This is the rear half of a toy robot's pelvis, which joins the torso to two wheeled legs and houses the battery; 100,000 are needed a year for indoor use. Measured from the middle plane (x), back from the seam with the front half (y) and up from the floor (z), it meets the front half's lip, which stands 0.7 mm past the seam, 0.85 to 1.6 mm in from the skin, and its screw pilot at x 0, z 20.3; two torso screws of 2.3 mm at x ±23, z 64.4, where it has 2 mm behind the seam; torso ribs that stand on it at z 58; leg boxes that enter at x ±18.8, z 22.5 to 36.5, reach y 5 and hook on to y 8 inside x 17; and a circuit board whose front face is at y 22.3 and lower edge at z 58.8. The pouch cell, 5 x 30 x 41.5 mm, stands on edge at x -3 to 2, centred at z 40.7, with 1.1 mm of squeezed foam beside it, its leads and the motors' leave upward, and up to 35 N presses down from the torso.

The piece has to close over legs, cell and leads that already lie in the front half, so everything it holds must be open toward the seam. I mould it in ABS along y, with a 1.6 mm wall and a rebate for the front half's lip.

Each leg box gets an open window to y 5.15, and the wall behind it catches the hook. A gusset over the window stiffens that wall. Notches above the windows and slots in the lid let the leads be laid in, not threaded.

Two ribs 6.25 mm apart take the cell and its foam on the faces. A third rib lies 0.6 mm below the cell, so a wide pouch isn't pinched under the closed lid.

The lugs for the torso's screws fill the 2 mm they are given and widen toward the middle as gussets. Two fins on the lid end 0.1 mm before the board and steady its lower edge. The single screw's head is sunk in a 7 mm tube.

CAD program (CadQuery, mm):

```python
"""Pelvis rear."""

import math
import cadquery as cq

LEFT, RIGHT = 1, -1
WALL = 1.6
WEB, FILL = 1, 3.2  # a web ties a boss to the wall; one that stands within 1 of the wall is joined to it
SHELL_SLOPE = math.tan(math.radians(1.2))  # draft of the shells
RIB_SLOPE = math.tan(math.radians(0.7))  # draft of ribs and bosses
PIN_SLOPE = math.tan(math.radians(0.55))  # draft of core pins
GAP = 0.1  # between pieces that lie in one another
LIP_H, REBATE_IN = 0.7, 0.8  # stepped lip at the seams
CLEAR, RECESS_D, TUBE_D, SEAT = 2.5, 4.7, 7.0, 1.4
PELVIS = ((16, 26, 6, 6, 4, 4), (17.7, 26, 15.5, 15.5, 4, 4), (22, 26, 21, 20.8, 4, 4), (27, 26, 24, 23, 4, 4), (34, 26, 25.3, 23.8, 4, 4),
          (41, 25.6, 26, 24, 3.7, 3.4), (47, 25.5, 27.6, 24.2, 2.8, 2.8), (53, 25.9, 29.3, 24.3, 2.45, 2.1), (58, 26.1, 29.9, 24.4, 2.45, 2.05))
WAIST_Z, PELVIS_TOP = 56, PELVIS[-1][0]
PELVIS_W = 18.8
ARMPIT = ((PELVIS_W, 43.3), (21.3, 48.8), (28, 51))  # arch over each pod
BORDER, BORDER_H = ((15.2, 43.3), (19, 52), (28, WAIST_Z - 0.5)), 0.9  # inner edge of the raised rim round each arch
DIMPLE_R, DIMPLE_Z, DIMPLE_DEPTH = 6.2, 24.8, 0.6
WAIST_SCREWS = ((23, 64.4), (-23, 64.4))
WAIST_LUG_R, WAIST_LUG_T, WAIST_LUG_FOOT = 3.2, 2, 14.5  # the pelvis hangs on the torso's screws
PELVIS_SCREW = (0, 20.3)
BOARD_T = 1.2
BOARD_Y = 23.5
BOARD_REST_X, BOARD_REST_Z = 5.7, 60.2  # fins before the circuit board's lower edge
CELL_X = -3
CELL_Z = 40.7
CELL_ROOM = 0.6  # under the pouch, so that the widest one isn't pinched between rib and lid
CELL_FILL = 5  # joins that rib to the rear screw's tube
PAD_W = 18
PAD_SQUEEZED = 1.1
LEAD_SLOT_X, LEAD_SLOT_Y = (7, 13.5), 2  # in the lid over the cell
HIP_Y = (-14, 5)
HIP_Z = (22.5, 36.5)
LEAD_NOTCH_Y, LEAD_NOTCH_Z = 1.5, (37.4, 40.3)  # the motor's leads are laid in it, over the hip
CELL_T = 5
CELL_W = 30


def post(at, d, small, large):
    """A boss or core pin: d across at the station small, and widening by its draft toward large."""
    length = large - small
    return cq.Solid.makeCone(d / 2, d / 2 + RIB_SLOPE * length, length, cq.Vector(at[0], small, at[1]), cq.Vector(0, 1, 0))


def hole(at, d, start, end):
    return cq.Solid.makeCylinder(d / 2, end - start, cq.Vector(at[0], start, at[1]), cq.Vector(0, 1, 0))


def rib(across, high, small, large, slope=RIB_SLOPE):
    """A rib or window of a square section, widening by its draft from the station small toward large."""
    (a0, a1), (b0, b1), grow = sorted(across), sorted(high), slope * abs(large - small)
    near, far = [[cq.Vector(a, y, b) for a, b in ((a0 - g, b0 - g), (a1 + g, b0 - g), (a1 + g, b1 + g), (a0 - g, b1 + g))]
                 for y, g in ((small, 0), (large, grow))]
    outlines = [near, far, *[[near[i - 1], near[i], far[i], far[i - 1]] for i in range(4)]]
    faces = [cq.Face.makeFromWires(cq.Wire.makePolygon(points, close=True)) for points in outlines]
    return cq.Solid.makeSolid(cq.Shell.makeShell(faces))


def full_round(angle, fullness):
    """A point on a unit circle of fullness 2, or on a squarer outline of a higher one."""
    c, s = math.cos(angle), math.sin(angle)
    k = (abs(c) ** fullness + abs(s) ** fullness) ** (-1 / fullness)
    return c * k, s * k


def even(rows, count):
    """Rows at even steps, on curves that pass through the given ones and never overshoot them."""
    steps = [math.dist(a[:4], b[:4]) for a, b in zip(rows, rows[1:])]
    rates = [[(v - u) / h for u, v in zip(a, b)] for a, b, h in zip(rows, rows[1:], steps)]
    slopes = [rates[0], *([2 * p * q / (p + q) if p * q > 0 else 0 for p, q in zip(a, b)] for a, b in zip(rates, rates[1:])), rates[-1]]
    out = []
    for i in range(count):
        s, k = i * sum(steps) / (count - 1), 0
        while k < len(steps) - 1 and s > steps[k]:
            s, k = s - steps[k], k + 1
        t, h = s / steps[k], steps[k]
        out.append([(1 + 2 * t) * (1 - t) ** 2 * a + t * (1 - t) ** 2 * h * p + t * t * (3 - 2 * t) * b + t * t * (t - 1) * h * q
                    for a, b, p, q in zip(rows[k], rows[k + 1], slopes[k], slopes[k + 1])])
    return out


def sunk(sections, depth, centre):
    """The sections of a loft, moved inward square to its surface."""
    out = []
    for i, section in enumerate(sections):
        before, after, last = sections[max(i - 1, 0)], sections[min(i + 1, len(sections) - 1)], len(section) - 1
        out.append([])
        for j, p in enumerate(section):
            along = cq.Vector(0, 1, 0) if j in (0, last) else section[j + 1] - section[j - 1]
            normal = along.cross(after[j] - before[j]).normalized()
            out[-1].append(p + normal * (math.copysign(1, normal.dot(centre - p)) * depth))
    return out


def half_loft(sections, inset, past, centre):
    """A body on one side of the seam y = 0, set in from the skin and running past the seam if it is a shell's room."""
    wires, last = [], len(sections) - 1
    bottom, top = sections[0][0].z, sections[-1][0].z
    for i, section in enumerate(sunk(sections, inset, centre)):
        points = [list(p.toTuple()) for p in section]
        points[0][1] = points[-1][1] = -past
        for p in points:  # its flat ends have draft, and the sections stay between them
            less = inset + RIB_SLOPE * p[1]
            low, high = bottom + less, top - less
            p[2] = low if i == 0 else high if i == last else min(max(p[2], low + 0.25 * i), high - 0.25 * (last - i))
        spline = cq.Edge.makeSpline([cq.Vector(*p) for p in points], parameters=[float(k) for k in range(len(points))])
        wires.append(cq.Wire.assembleEdges([spline]))
    skin = next(f for f in cq.Solid.makeLoft(wires).Faces() if f.geomType() == "BSPLINE")
    edges = sorted(skin.Edges(), key=lambda e: abs(e.positionAt(0.5).y + past))
    chords = [cq.Edge.makeLine(e.startPoint(), e.endPoint()) for e in edges[2:]]
    outlines = [[*edges[:2], *chords], *[list(pair) for pair in zip(edges[2:], chords)]]
    flats = [cq.Face.makeFromWires(cq.Wire.assembleEdges(outline)) for outline in outlines]
    return cq.Workplane(obj=cq.Solid.makeSolid(cq.Shell.makeShell([skin, *flats])).fix())


def trunk(rows, inset=0.0, past=0.0):
    sections = []
    for z, wide, _, deep, _, fullness in even(rows, 20):
        sections.append([cq.Vector(c * (wide - SHELL_SLOPE * deep * s), deep * s, z) for c, s in (full_round(j * math.pi / 20, fullness) for j in range(21))])
    return half_loft(sections, inset, past, cq.Vector(0, 0, (rows[0][0] + rows[-1][0]) / 2))


def pelvis_outline(inset=0.0, past=0.0, slope=RIB_SLOPE, edge=ARMPIT):
    """The pelvis from the front: straight sides between the pods, and an arch over each."""
    ends = []
    for y in (-past, 35):
        less = inset + y * slope
        (x0, z0), (x1, z1), (x2, z2) = edge
        x0, x1, z1, z2 = x0 - less, x1 - less * 0.8, z1 + less * 0.8, z2 + less
        ends.append(
            cq.Workplane("XZ", origin=(0, y, 0))
            .moveTo(x0, 10)
            .lineTo(x0, z0)
            .threePointArc((x1, z1), (x2, z2))
            .lineTo(x2, 65)
            .lineTo(-x2, 65)
            .lineTo(-x2, z2)
            .threePointArc((-x1, z1), (-x0, z0))
            .lineTo(-x0, 10)
            .close()
            .val()
        )
    return cq.Workplane(obj=cq.Solid.makeLoft(ends, True))


def seam_face(inset, start, length):
    """The flat face of a half body on its seam, drawn out along y."""
    seam = trunk(PELVIS, inset).intersect(pelvis_outline(inset, 1)).faces("<Y").val()
    return cq.Workplane(obj=cq.Solid.extrudeLinear(seam.moved(cq.Location(cq.Vector(0, start, 0))), cq.Vector(0, length, 0)))


def seam_step():
    """The rebate that takes the front half's lip, up to the waist."""
    ring = seam_face(REBATE_IN, -1, LIP_H + 1 + GAP).cut(seam_face(WALL + 0.2, -2, LIP_H + 4))
    return ring.intersect(cq.Workplane(origin=(-50, -50, -GAP)).box(100, 100, WAIST_Z + 2 * GAP, centered=False))


def pelvis_notches():
    """On each side a window for the hip, a notch over it for the motor's leads, and a slot in the lid."""
    reach, more = HIP_Y[1] + 1.5 * GAP, 1.2 * GAP
    return [notch for s in (LEFT, RIGHT) for notch in (
        rib((s * 16, s * 40), (HIP_Z[0] - more, HIP_Z[1] + more), reach, -2, PIN_SLOPE),
        rib((s * 16, s * 40), (HIP_Z[1] - 1, LEAD_NOTCH_Z[1]), LEAD_NOTCH_Y, -2),
        rib([s * x for x in LEAD_SLOT_X], (PELVIS_TOP - 3, PELVIS_TOP + 15), LEAD_SLOT_Y, -2))]


def hip_gusset(s):
    """A gusset over each hip's window."""
    z, start = HIP_Z[1] + 1.3, LEAD_NOTCH_Y + 0.5
    inside = cq.Workplane(origin=(0, 0, z - 2)).polyline([(0, 0), (s * 16, 0), (s * 7.5, 24), (0, 24)]).close().extrude(4)
    return cq.Workplane(obj=rib((s * 7, s * PELVIS_W), (z - WEB / 2, z + WEB / 2), start, 36)).cut(inside)


def waist_lug(x, z):
    """Gusseted toward the middle."""
    s, foot = math.copysign(1, x), PELVIS_TOP - 0.5
    edge = x + s * (WAIST_LUG_R - 0.4)
    gusset = (
        cq.Workplane("XZ")
        .polyline([(s * WAIST_LUG_FOOT, foot), (edge, foot), (edge, z), (x - s * 2.2, z + 2)])
        .close()
        .extrude(-WAIST_LUG_T)
    )
    return gusset.union(hole((x, z), 2 * WAIST_LUG_R, 0, WAIST_LUG_T))


far, slot, foot = 36, (CELL_X - 0.15, CELL_X + CELL_T + PAD_SQUEEZED), CELL_Z - CELL_W / 2 - CELL_ROOM

room = trunk(PELVIS, WALL, 2).intersect(pelvis_outline(WALL, 3))
# The tube that sinks the screw's head, and a web that ties it to the wall
room = room.cut(post(PELVIS_SCREW, TUBE_D, 0, far))
room = room.cut(rib((-FILL / 2, FILL / 2), (PELVIS_SCREW[1] - 6, PELVIS_SCREW[1]), 0, far))
for s in (LEFT, RIGHT):
    room = room.cut(hip_gusset(s))
# The cell's slot: a rib on each side and one under it
for x in slot:
    room = room.cut(rib((x, x + math.copysign(WEB, x)), (foot - 1, CELL_Z + PAD_W / 2), 9, far))
room = room.cut(rib((slot[0] - 0.8, slot[1] + 0.8), (foot - 1.2, foot), 9.5, far))
room = room.cut(rib((-CELL_FILL / 2, CELL_FILL / 2), (PELVIS_SCREW[1] + 1.5, foot - 0.5), 9.5, far))

dimple = (
    cq.Workplane("ZX", origin=(0, 12, 0))
    .center(DIMPLE_Z - 9, 0)
    .slot2D(16 + DIMPLE_R, DIMPLE_R)
    .extrude(15, taper=-18)
    .cut(trunk(PELVIS, DIMPLE_DEPTH))
    # it ends at the screw's recess
    .cut(cq.Workplane(origin=(-20, 0, 0)).box(40, 17.5, 40, centered=False))
)

shell = (
    trunk(PELVIS)
    .union(trunk(PELVIS, -BORDER_H).cut(pelvis_outline(0, 1, -RIB_SLOPE, BORDER)))
    .intersect(pelvis_outline(0, 1))
    .cut(dimple)
    .cut(seam_step())
    .cut(room)
)
for at in WAIST_SCREWS:
    shell = shell.union(waist_lug(*at))
for at in WAIST_SCREWS:
    shell = shell.cut(hole(at, CLEAR, -3, 3))
for notch in pelvis_notches():
    shell = shell.cut(notch)
shell = shell.cut(hole(PELVIS_SCREW, CLEAR, -2, 2)).cut(post(PELVIS_SCREW, RECESS_D, SEAT, 45))
# fins on the lid stand before the main board's lower edge
for x in (BOARD_REST_X, -BOARD_REST_X):
    shell = shell.union(rib((x - WEB / 2, x + WEB / 2), (PELVIS_TOP - 0.8, BOARD_REST_Z), BOARD_Y - BOARD_T - GAP, 0))

result = shell
```
